Two of these, end to end, carry the magnets of an eight-pole servo rotor and close their magnetic circuit; 40,000 are needed a year. Each is 25 mm long on a ground 27.97 mm shaft, with an 8 mm wide key whose top lies 17 mm from the axis and which leaves the outer 5 mm of each core empty. Eight magnets, 40.6° wide, are glued on at a seat radius of 21.33 mm, with edges 1.6 mm thick. The two rows must end up 7.5° apart about the axis, from one kind of core. Each core passes on 5 N m at peak and turns at up to 4,500 rpm, and each pole drives about 0.3 mWb through it.

The core needs solid iron with ribs, a keyway and a groove, all constant along its length. Pressing and sintering form them in one stroke, and only the bore is ground.

- The outside is 42.6 mm, which leaves 0.03 mm for glue under the magnets. Between the poles, where most flux runs round, the wall is 7.3 mm, so half a pole's flux gives 0.15 mWb / (7.3 × 25 mm²) = 0.8 T.
- Eight ribs, 1.3 mm wide and 0.8 mm high, place the magnets. They stay below the magnets' edges.
- The pole pattern stands 3.75° off the keyway. Turn the second core over and it stands 3.75° the other way, which makes the 7.5°.
- The 28 mm bore slips onto the shaft with 0.03 mm of play and is bonded, so no press fit strains the keyway's corners.
- A groove 4 mm wide and 1.8 mm deep opposite the keyway roughly balances the room that the key leaves empty.
- Both ends of the bore are chamfered for entry.

The model, in CadQuery:

```python
"""Rotor core."""

import cadquery as cq

LEAD_IN = 0.5
SHEET_T = 0.5
SHEETS = 100
STACK_L = SHEET_T * SHEETS
POLES, SKEW = 8, 7.5
ROTOR_CORE_D, ROTOR_BORE, ROW_L = 42.6, 28, STACK_L / 2
POLE_RIB_W, POLE_RIB_H = 1.3, 0.8
KEY_W = 8
KEY_HUB = 3.3
COUNTER_W, COUNTER_DEPTH = 4, 1.8  # a groove opposite the cores' keyway balances the room that the key leaves empty


def to_axis(profile):
    """The section between the axis and a profile."""
    points = [(0, profile[0][1]), *profile, (0, profile[-1][1])]
    return cq.Workplane("XZ").polyline(points).close()


def core_outline():
    """Ribs place the magnets. They stand half the skew off the keyway, so a second core, turned over, gives the whole skew."""
    base = cq.Workplane("XY", origin=(0, 0, -ROW_L / 2))
    ribs = (
        base.polarArray(ROTOR_CORE_D / 2, 180 / POLES + SKEW / 2, 360, POLES)
        .rect(2 * POLE_RIB_H, POLE_RIB_W)
        .extrude(ROW_L)
        .edges("|Z")
        .fillet(0.3)
    )
    return base.circle(ROTOR_CORE_D / 2).extrude(ROW_L).union(ribs)


def core_bore(stock=0.0):
    key_h = ROTOR_BORE / 2 + KEY_HUB
    counter_h = ROTOR_BORE / 2 + COUNTER_DEPTH
    keyway = (
        cq.Workplane("XY")
        .box(KEY_W + 0.04, key_h, ROW_L)
        .edges("|Z")
        .fillet(0.25)
        .translate((0, key_h / 2, 0))
    )
    counter = (
        cq.Workplane("XY")
        .box(COUNTER_W, counter_h, ROW_L)
        .edges("|Z")
        .fillet(0.5)
        .translate((0, -counter_h / 2, 0))
    )
    return (
        cq.Workplane("XY", origin=(0, 0, -ROW_L / 2))
        .circle(ROTOR_BORE / 2 - stock)
        .extrude(ROW_L)
        .union(keyway)
        .union(counter)
    )


stock = 0.0

part = core_outline().cut(core_bore(stock))
for end in (-1, 1):
    lead_in = to_axis([
        (ROTOR_BORE / 2 + 0.1 + LEAD_IN, end * ROW_L / 2),
        (ROTOR_BORE / 2 + 0.1, end * (ROW_L / 2 - LEAD_IN)),
    ]).revolve(360, (0, 0, 0), (0, 1, 0))
    part = part.cut(lead_in)

result = part
```
